Please design the column that raises and lowers a cutting torch. Heights are from the torch's tilt axis, with the column at mid-stroke; it moves 35 mm up and down.

- Foot: a 12 mm socket from 12.5 to 24, cross-pinned from side to side (left to right) with 3 mm at 18.5.
- Guide: an 18 mm bore from 59 to 111.
- Pinion behind: module 1, 16 teeth, 14 mm face, axis 16 mm from the column's axis, at 79.
- Left: an M5 screw at 68 locks the column and must also limit its stroke.
- Right: a sprung key at 69, in an 8 mm bore, with a 60 degree vee nose 3.2 mm wide. It must stop the column from turning.

If the M5 screw is taken out, the column must not drop through. The torch weighs up to 25 N with its hoses, and its tip, 101 mm below the tilt axis, may take 100 N along the rail. Yearly need: 3,000.

The knock decides the material. At the foot's shoulder it gives 100 N x 125 mm = 12.5 N m on a spigot of 11.97 mm, or 74 MPa. C45 takes that with room to spare.

The body is bright bar ground to 17.95 mm, from 24 to 200. Three tracks are cut into it, each on its own side. The rack is at the back, with its pitch line 8 mm from the axis. It runs from about 35 to 186, further up than the stroke uses.

On the left is a slot 5.1 mm wide. Its round ends have centres 70 mm apart, so they meet the M5 screw at 35 mm each way. On the right is a vee keyway whose end centres lie 40 mm from the key's middle: the stroke, half the key, and 1 mm spare.

An M4 hole at 174 in front takes a screw whose head lands on the guide if the lock screw is missing.

The part in FreeCAD (millimetres):

```python
"""Rack column."""

from math import pi, radians, tan
import FreeCAD as App
import Part
from FreeCAD import Vector

LEFT = Vector(-1, 0, 0)
RIGHT = Vector(1, 0, 0)
BACK = Vector(0, 1, 0)
UP = Vector(0, 0, 1)
PITCH = {3: 0.5, 4: 0.7, 5: 0.8, 6: 1, 8: 1.25, 10: 1.5}
PRESSURE_ANGLE = 20
FLANK = 30  # of the vee key and its keyway

BAR_Z = 187
BAR_D = 28
MODULE = 1
RACK_PITCH = pi * MODULE
COLUMN_D = 18
COLUMN_RACK = COLUMN_D / 2 - MODULE
LIFT_Z = 3
LIFT = 35
LIFT_LOCK_Z = -8
DRAG_Z = -7
DRAG_BORE = 8
DRAG_WAY_W = 3
DRAG_WAY_FLOOR = 7
PIVOT_Z = 111
EYE_TOP = 24
COLUMN_SPIGOT = 12
COLUMN = [(11, 13), (COLUMN_SPIGOT - 0.03, 13.5), (COLUMN_SPIGOT - 0.03, EYE_TOP), (COLUMN_D - 0.05, EYE_TOP), (COLUMN_D - 0.05, 199), (16, 200)]
COLUMN_MESH, COLUMN_GAPS = BAR_Z + LIFT_Z - PIVOT_Z, range(-14, 35)
COLUMN_SLOT_Z, COLUMN_SLOT_W, COLUMN_SLOT_FLOOR = BAR_Z + LIFT_LOCK_Z - PIVOT_Z, 5.1, 6.5
DRAG_WAY = [BAR_Z + DRAG_Z - PIVOT_Z + side * (LIFT + DRAG_BORE / 2 + 1) for side in (-1, 1)]
EYE_PIN_Z = 18.5


def polygon_face(points):
    return Part.Face(Part.makePolygon([*points, points[0]]))


def turn(outside):
    """Revolves a profile, as (diameter, height), about the z axis."""
    corners = [(0, outside[0][1]), *outside, (0, outside[-1][1])]
    section = polygon_face([Vector(d / 2, 0, z) for d, z in corners])
    return section.revolve(Vector(0, 0, 0), UP, 360)


def drilled(at, along, d, depth):
    """A drilled hole with its point."""
    hole = Part.makeCylinder(d / 2, depth + 0.5, at - along * 0.5, along)
    point = Part.makeCone(d / 2, 0, 0.3 * d, at + along * depth, along)
    return hole.fuse(point).removeSplitter()


def tapped(at, along, size, length):
    """A tapped hole, drilled three pitches deeper than its thread; the thread is plain, at the major diameter."""
    pitch = PITCH[size]
    hole = drilled(at, along, round(size - pitch + 0.01, 1), length + 3 * pitch)
    thread = Part.makeCylinder(size / 2, length + 0.5, at - along * 0.5, along)
    return hole.fuse(thread).removeSplitter()


def rack_gap(module, pitch_line, middle=0):
    """One gap of a rack, as (height, place along it)."""
    slope = tan(radians(PRESSURE_ANGLE))
    return [(pitch_line + h * module, middle + side * module * (pi / 4 + h * slope)) for h, side in ((-1.25, -1), (1.2, -1), (1.2, 1), (-1.25, 1))]


def rack_gaps(pitch_line, gaps, zero=0):
    """The gaps between the teeth on the +y side of a bar that lies along z."""
    rooms = []
    for k in gaps:
        corners = rack_gap(MODULE, pitch_line, zero + k * RACK_PITCH)
        face = polygon_face([Vector(-BAR_D / 2, y, z) for y, z in corners])
        rooms.append(face.extrude(Vector(BAR_D, 0, 0)))
    return rooms


def slot(x, width, ends):
    """A slot along z in the plane at x; ends: the centres of its round ends."""
    r = width / 2
    low, high = ends
    return Part.Face(Part.Wire([
        Part.LineSegment(Vector(x, r, low), Vector(x, r, high)).toShape(),
        Part.Arc(Vector(x, r, high), Vector(x, 0, high + r), Vector(x, -r, high)).toShape(),
        Part.LineSegment(Vector(x, -r, high), Vector(x, -r, low)).toShape(),
        Part.Arc(Vector(x, -r, low), Vector(x, 0, low - r), Vector(x, r, low)).toShape(),
    ]))


def vee_way(floor, width, ends, height):
    """The room of a vee keyway that rises along x from its floor; ends: the centres of its round ends, along z."""
    low, high = ends
    top = floor + height
    r = width / 2
    top_r = r + height * tan(radians(FLANK))
    middle = polygon_face([Vector(floor, -r, low), Vector(floor, r, low), Vector(top, top_r, low), Vector(top, -top_r, low)])
    room = [middle.extrude(Vector(0, 0, high - low))]
    for z, axis in ((low, LEFT), (high, RIGHT)):
        half = polygon_face([Vector(floor, 0, z), Vector(floor, r, z), Vector(top, top_r, z), Vector(top, 0, z)])
        room.append(half.revolve(Vector(0, 0, z), axis, 180))
    return room[0].multiFuse(room[1:]).removeSplitter()


column = turn(COLUMN)
column = column.cut(rack_gaps(COLUMN_RACK, COLUMN_GAPS, COLUMN_MESH))
lift_slot = slot(-COLUMN_SLOT_FLOOR, COLUMN_SLOT_W, (COLUMN_SLOT_Z - LIFT, COLUMN_SLOT_Z + LIFT))
column = column.cut(lift_slot.extrude(LEFT * 5))
column = column.cut(vee_way(DRAG_WAY_FLOOR, DRAG_WAY_W, DRAG_WAY, 3))
end_screw_hole = tapped(Vector(0, -COLUMN_D / 2, 174), BACK, 4, 8)
column_pin_hole = drilled(Vector(6, 0, EYE_PIN_Z), LEFT, 3, 14)
column = column.cut([end_screw_hole, column_pin_hole])

result = column
Part.show(result)
```
